The lid covers a 9 g pan servo and backs up the camera turntable above it, on a rover that students handle roughly. Heights count from the underside of the servo's ears, in mm. The ears are 2.4 thick and 32.2 long, with holes 27.8 apart; the case is 22.4 x 12 and 6.8 high, with an 11.4 mm collar up to 10.5. The shaft stands 5.3 left of the case's middle and carries a 7 mm horn hub from 11 upward.

The turntable's flat sole, 28 across, turns at height 12.5 and must not rub in normal use. When a hand leans on the camera with 50 N, or a bump of 8 N strikes it 47 above the sole, the lid must take the downward push instead of the horn's arms. The servo box below ends level with the ears' underside, 33 x 16, and a notch 3.6 wide and 3.6 deep runs from the middle of its top out through the right end. An M2 screw at the left ear holds the lid, and a pan-head screw, 3.8 across and 1.7 high, already sits on the right ear. Make 20 a year.

The load has to bypass the shaft, so the lid ends in a round face, 22 mm across, 0.2 mm under the turntable's sole. It stays clear in use and touches as soon as something pushes.

From there the force runs down to the servo's ears. The rim stops 0.3 mm above the box, so the lid surely clamps the ears instead of landing on the box. An 8 N bump 47 mm up puts about 35 N on the face's edge, which overhangs the 14.4 mm body by 3.8. At 1.8 mm thick and 16.6 wide at the root, that edge sees about 15 MPa along the layers.

PLA printed roof down puts the bearing face on the bed and leaves the servo's pocket open upward. An 8 mm hole clears the horn's hub, a recess clears the right ear's screw head, and the left end is cut down to seat the M2 screw's head.

The part in build123d (millimetres):

```python
"""Servo lid. Covers the pan servo, clamps its left ear and backs the camera mount; its rim lies on z = 0, 0.3 above the underside of the servo's ears, centred on the box, and y runs to the left. BOX_TOP and LID_SCREW_Z count from the floor."""

from build123d import *

PAN_Y = 5.3
CLEAR_2 = 2.3
HEAD_2 = 4.2
LEAD_IN = 0.4
MICRO_L, MICRO_W = 22.4, 12
MICRO_EAR_T = 2.4
MICRO_HOLES = 27.8
ARM_HUB_D = 7
BOX_TOP = 37.1
BOX_L = 33
BOX_NOTCH = 3.6
LID_SCREW_Z = 42.8
LID_W, LID_H, LID_ROOF = 14.4, 12, 1.5
TABLE_D, TABLE_T = 22, 1.8  # the lid's round thrust face under the camera mount
LID_LIFT, LID_PLAY = 0.3, 0.6  # the lid bears on the servo's ears, just clear of the box
LID_Z = BOX_TOP + LID_LIFT
UP = (Align.CENTER, Align.CENTER, Align.MIN)


def block(x0, x1, y0, y1, z0, z1, mode=Mode.ADD):
    """A box between two corners, in the part that is being built."""
    with Locations(((x0 + x1) / 2, (y0 + y1) / 2, (z0 + z1) / 2)):
        Box(abs(x1 - x0), abs(y1 - y0), abs(z1 - z0), mode=mode)


def post(d, z0, z1, places=((0, 0),), mode=Mode.ADD):
    """Upright cylinders, in the part that is being built."""
    with Locations(*[(x, y, (z0 + z1) / 2) for x, y in places]):
        Cylinder(d / 2, abs(z1 - z0), mode=mode)


ears = MICRO_EAR_T - LID_LIFT
with BuildPart() as lid:
    with BuildSketch():
        RectangleRounded(LID_W, BOX_L, 0.5)
    extrude(amount=LID_H)
    chamfer(lid.edges().group_by(Axis.Z)[-1], LEAD_IN)
    post(TABLE_D, LID_H - TABLE_T, LID_H, [(0, PAN_Y)])
    Box(MICRO_W + LID_PLAY, MICRO_L + LID_PLAY, LID_H - LID_ROOF, align=UP, mode=Mode.SUBTRACT)
    Box(MICRO_W + LID_PLAY, BOX_L, ears, align=UP, mode=Mode.SUBTRACT)
    block(-BOX_NOTCH / 2, BOX_NOTCH / 2, -BOX_L / 2, 0, 0, ears + 0.6, Mode.SUBTRACT)
    with BuildSketch():  # room for the head of the right ear's screw
        SlotCenterPoint((0, -MICRO_HOLES / 4), (0, 0.3 - MICRO_HOLES / 2), HEAD_2 + 0.4)
    extrude(amount=ears + 2.1, mode=Mode.SUBTRACT)
    post(ARM_HUB_D + 1, 0, LID_H, [(0, PAN_Y)], Mode.SUBTRACT)
    post(CLEAR_2, 0, LID_H, [(0, MICRO_HOLES / 2)], Mode.SUBTRACT)  # the lid's screw
    block(-HEAD_2 / 2 - 0.2, HEAD_2 / 2 + 0.2, MICRO_L / 2, BOX_L / 2, LID_SCREW_Z - LID_Z, LID_H, Mode.SUBTRACT)

result = lid.part
```
